Inside an air polisher's chamber, air whirls up bicarbonate powder with grains to 0.15 mm. Your part is where that cloud leaves for the nozzle.

It goes on the end of a stainless tube, 2 mm outside and 1.2 mm inside, which runs in along one axis and stops 1 mm short of the chamber's centre. Take that centre as datum. The inlet should lie within 1 mm of it along the axis, because the powder's level changes least there when the chamber tilts. A water tube passes close by, so stay within 2 mm of the axis.

The inlet must not choke the 1.2 mm bore, and the user must be able to clear it from the open chamber. The jet downstream is 0.65 mm, so nothing larger should get in. The chamber may see 135 °C steam. One per product, 3,000 a year.

Four cross holes of 0.6 mm take the cloud in from the sides. Together they have 4 × 0.283 = 1.13 mm², the same as the 1.2 mm bore, and each is four grains wide. Nothing that passes them is too big for the 0.65 mm jet, and a needle clears them from the open chamber.

The head is a closed cap, 3 mm across and 6 mm long, turned from 304 stainless, then drilled and tumbled. It slips 3 mm over the tube with 0.05 mm of room for braze, which leaves almost 0.5 mm of wall round the joint. Inside, the bore steps down to 1.2 mm to carry on the tube's own.

With the tube's end 1 mm short of the centre, the holes lie 1.3 mm beyond it, so 0.3 mm past the centre. The end wall is 1 mm thick and its rim is chamfered.

The model, in CadQuery:

```python
"""Pickup head. The origin is on the axis at the open end, 4 mm short of the chamber's centre; z runs toward the closed end."""

import cadquery as cq

LEAD = 0.3
GAP = 0.05
PASSAGE = 1.2
PORT = 0.6
AIR_D = 2
LINE_SEAT = 3
HEAD_D = 3
HEAD_L = 6

head = (
    cq.Workplane("XY")
    .circle(HEAD_D / 2)
    .extrude(HEAD_L)
    .faces(">Z")
    .edges()
    .chamfer(LEAD)
    .faces("<Z")
    .workplane()
    .cboreHole(PASSAGE, AIR_D + GAP, LINE_SEAT, depth=HEAD_L - 1)
)

for plane in ("XZ", "YZ"):
    ports = (
        cq.Workplane(plane, origin=(0, 0, HEAD_L - 1.7))
        .circle(PORT / 2)
        .extrude(HEAD_D, both=True)
    )
    head = head.cut(ports)

result = head
```
